Design the front bearing of a flooded thruster motor. It guides the shaft and takes the thrust when the boat goes astern.

- Housing: aluminium tube, 10.00 mm bore, with a flat front face; this face is the datum.
- Shaft: stainless steel, 5.92 mm diameter, up to 6,500 rpm.
- Thrust collar: stainless, 15 mm diameter with 0.3 mm chamfers. Its face stands 2.7 mm ahead of the datum; 0.2 mm of end play is wanted.
- Thrust: up to 136 N, in short spells.
- Lubricated and cooled only by the silty fresh water around it.
- Running play about 0.1 mm when new. It is a wearing part, to be changed without heat.
- 240 a year, plus spares.

With only water as lubricant, I choose cotton phenolic laminate, turned from bar. It runs on stainless steel without oil and needs no seal.

The body is 10 mm long and 10.05 mm in diameter, a light press in the tube that can be pushed out cold. A 15 mm flange, 2.5 mm thick, leaves the 0.2 mm end play.

The bore is reamed to 6.10 mm, 0.18 mm over the shaft. Pressing in closes it by about 0.045 mm and swelling in water by another 0.04 to 0.06 mm. That leaves about 0.08 mm; the swelling should be measured on the first pair.

Two flutes along the bore and four across the flange, each 1.5 mm wide, bring water in and carry silt out. They leave about 104 mm² under the collar, so 136 N gives 1.3 MPa. That is tolerable only for short spells, and its wear has to be tested.

The part in FreeCAD (millimetres):

```python
"""Fore bush."""

import math
import FreeCAD as App
import Part
from FreeCAD import Vector

TUBE_BORE = 10
BUSH_BORE = 6.1  # reamed oversize: it closes as the bush is pressed in, and again as it swells in water
BUSH_L = 10
BUSH_FLANGE_T = 2.5
BUSH_PRESS = 0.05
FLUTE_W, FLUTE_DEEP, FLUTE_ANGLES = 1.5, 0.8, (0, 90, 180, 270)  # two flutes in the bore and four in the flange bring the water in and let the silt out
COLLAR_D = 15
LEAD_IN, BREAK = 0.3, 0.5  # chamfers at bores and at outer edges


def turned(*outline):
    """A solid of revolution about z, from (radius, z) corners."""
    points = [Vector(r, 0, z) for r, z in outline]
    profile = Part.Face(Part.makePolygon(points + points[:1]))
    return profile.revolve(Vector(0, 0, 0), Vector(0, 0, 1), 360)


def polar(radius, angles):
    return [(radius * math.cos(math.radians(a)), radius * math.sin(math.radians(a))) for a in angles]


flange_d = COLLAR_D

seat, bore = (TUBE_BORE + BUSH_PRESS) / 2, BUSH_BORE / 2
piece = turned((bore, LEAD_IN - BUSH_L), (bore + LEAD_IN, -BUSH_L), (seat - BREAK, -BUSH_L), (seat, BREAK - BUSH_L), (seat, 0), (flange_d / 2, 0), (flange_d / 2, BUSH_FLANGE_T),
               (bore + LEAD_IN, BUSH_FLANGE_T), (bore, BUSH_FLANGE_T - LEAD_IN))

bore_flutes = [Part.makeCylinder(FLUTE_W / 2, BUSH_L + BUSH_FLANGE_T + 2, Vector(x, y, -BUSH_L - 1))
               for x, y in polar(bore, FLUTE_ANGLES[::2])]
piece = piece.cut(bore_flutes).removeSplitter()

flange_flute = Part.makeBox(flange_d, FLUTE_W, FLUTE_DEEP, Vector(0, -FLUTE_W / 2, BUSH_FLANGE_T - FLUTE_DEEP))
flange_flutes = [flange_flute.rotated(Vector(0, 0, 0), Vector(0, 0, 1), angle) for angle in FLUTE_ANGLES]
piece = piece.cut(flange_flutes).removeSplitter()

result = piece
Part.show(result)
```
